The frame of a robot's control cabinet needs short horizontal members between its uprights, two at the top and two at the bottom.

1. The uprights are 40 mm square tubes with 368 mm clear between them. The members should lie flush with them.
2. The top ones hold a 10 mm aluminium deck, the bottom ones a 12 mm base plate. Both plates have M8 threads, 100 mm to each side of the member's middle.
3. The plates' outer faces must stay free of screw heads.
4. A robot arm on the deck can pull one top member upward with up to 940 N, nearly all of it at the screw nearer the arm.
5. The same part should serve top and bottom. 480 a year.

Square tube of 40 x 40 x 3 mm in S235, sawn to 368 mm, meets the uprights flush and welds to them without preparation.

The screws have to come from inside the tube, since the plates' outer faces must stay clear. Each of the two places therefore has a 9 mm hole in the wall that touches the plate and a 14 mm hole in the wall opposite. The 13 mm head of an M8 screw passes the wider hole and clamps the other wall to the plate. Turned over, the same rail serves top and bottom.

With 940 N at one screw, 84 mm from the tube's end, the bending moment is 940 x 0.084 x 284 / 368 = 61 N m. The drilled section still has a modulus of about 3,500 mm³, so the stress is 17 MPa. The wall is chosen for welding and for a firm seat under the heads; bending would allow less.

The part in CadQuery (millimetres):

```python
"""Side rail, drawn standing on one end at z = 0; its wall at -Y is the one that touches the plate."""

import cadquery as cq

CLEAR = {3: 3.4, 4: 4.5, 5: 5.5, 6: 6.6, 8: 9, 10: 11, 12: 13.5}  # clearance holes, ISO 273 medium
TUBE = 40
TUBE_WALL = 3
FRAME_Y = 204
RAIL_SCREW = 100

SIDE_RAIL_L = 2 * FRAME_Y - TUBE
TUBE_R = 4


def box_section(length):
    inside = TUBE - 2 * TUBE_WALL
    outer = cq.Workplane("XY").rect(TUBE, TUBE).extrude(length).edges("|Z").fillet(TUBE_R)
    inner = cq.Workplane("XY").rect(inside, inside).extrude(length).edges("|Z").fillet(TUBE_R - TUBE_WALL)
    return outer.cut(inner)


length = SIDE_RAIL_L

tube = box_section(length)
for d, side in ((CLEAR[8], -1), (14, 1)):  # a screw goes in through one wall and clamps the other
    bars = (
        cq.Workplane("XZ")
        .pushPoints([(0, length / 2 + s * RAIL_SCREW) for s in (1, -1)])
        .circle(d / 2)
        .extrude(-side * TUBE)
    )
    tube = tube.cut(bars)

result = tube
```
